A load cell and its amplifier board sit on a flat bed under a passage used by mice. Design the cover that keeps urine, bedding and fingers off them without ever touching the weighing post.

Heights are from the bed's underside, plan positions from the post's axis. The bed is 5 mm thick and spans x = ±21.5 and y = −63.1 to 96.1. Its long edges have M2.5 threads at y = −50 and 83, 2.5 mm up. The post is 14 mm in diameter and rises from the cell to a pan whose underside is at 47 mm. The cell reaches 30 mm, and its lead 33 mm. Door housings stand at x = ±35.

The pan can sink about half a millimetre and tilt slightly. The cover is wiped with 70 % ethanol. It comes off only for service. Thirty are needed each year.

The contents need a lid with four walls and one opening, which is a folded tray turned over. I cut it from 1.5 mm 5052 aluminium, an alloy that bends well, with inside radii of 1.5 mm.

It is 46 mm wide, 163 mm long and 40 mm deep. The long walls lie against the bed's edges and take four M2.5 screws through 2.9 mm holes. The end walls stand 0.4 mm off the bed, so tolerance in the folds doesn't stop it from going on. The rim hangs 1 mm below the bed, and drips fall clear of the joint.

Folding alone doesn't make the corners tight. The relief for the folds leaves a notch 3 mm square through the top at each corner and a 0.4 mm slit down the wall below it, where urine and ethanol could run in. I therefore have all four notches and slits filled with neutral-cure silicone after anodising, wiped flush inside so that the cover still passes over the bed. It cures before the cover goes on, so it doesn't stick to the bed and the cover still comes off for service.

The top is at 39 mm. That leaves 4.5 mm over the lead inside and 8 mm under the pan, more than the pan can move. The post's hole is 17 mm, 1.5 mm clear all round, and lies under the pan, which shelters it.

Black anodising protects the sheet from urine and ethanol.

The model, in CadQuery:

```python
"""Scale cover. Drawn as it is folded, top face down: z = 0 is the outside of the top, 39 above the bed's underside.
A point at y, z here lies at -y and at height 39 - z in the brief.
The notches and slits at the four corners are filled with neutral-cure silicone after anodising, flush inside."""

import cadquery as cq

CLEARANCE = {2: 2.4, 2.5: 2.9, 3: 3.4, 4: 4.5}  # ISO 273 medium
DECK = 60
SHEET, BEND_R, CORNER_GAP, RELIEF = 1.5, 1.5, 0.4, 1
SCALE_FOOT_T = 3
PEDESTAL = (16, 50, 12)
BED_Z, BED_T = DECK + SCALE_FOOT_T + PEDESTAL[2], 5
COVER_HALF, COVER_NEAR, COVER_FAR, COVER_TOP, COVER_H = 23, -65, 98, DECK + 54, 40
COVER_SCREWS = (-50, 83)
PAN_POST_HOLE = 17

ON_FLOOR = (True, True, False)


def channel(width, length, height):
    """A sheet bent up along both long sides, open at its ends, which runs along y."""
    outside = cq.Workplane("XY").box(width, length, height, centered=ON_FLOOR).edges("|Y and <Z").fillet(BEND_R + SHEET)
    inside = (
        cq.Workplane("XY", origin=(0, 0, SHEET))
        .box(width - 2 * SHEET, length, height, centered=ON_FLOOR)
        .edges("|Y and <Z")
        .fillet(BEND_R)
    )
    return outside.cut(inside)


def tray(width, length, height):
    """A sheet floor on z = 0 with walls folded up; the walls along y run on to close the corners."""
    k = BEND_R + SHEET
    above = cq.Workplane("XY", origin=(0, 0, k + RELIEF))
    wall_h = height - k - RELIEF
    sides = above.rarray(width - SHEET, 1, 2, 1).box(SHEET, length, wall_h, centered=ON_FLOOR)
    ends = above.rarray(1, length - SHEET, 1, 2).box(
        width - 2 * (SHEET + CORNER_GAP), SHEET, wall_h, centered=ON_FLOOR
    )
    return (
        channel(width, length - 2 * k, height)
        .union(channel(length, width - 2 * k, height).rotate((0, 0, 0), (0, 0, 1), 90))
        .union(sides)
        .union(ends)
    )


COVER_SCREW_Z = COVER_TOP - BED_Z - BED_T / 2

pan_post_hole = cq.Workplane("XY").circle(PAN_POST_HOLE / 2).extrude(SHEET)
screw_holes = (
    cq.Workplane("YZ")
    .pushPoints([(-y, COVER_SCREW_Z) for y in COVER_SCREWS])
    .circle(CLEARANCE[2.5] / 2)
    .extrude(COVER_HALF, both=True)
)

cover = (
    tray(2 * COVER_HALF, COVER_FAR - COVER_NEAR, COVER_H)
    .translate((0, -(COVER_FAR + COVER_NEAR) / 2, 0))
    .cut(pan_post_hole)
    .cut(screw_holes)
)

result = cover
```
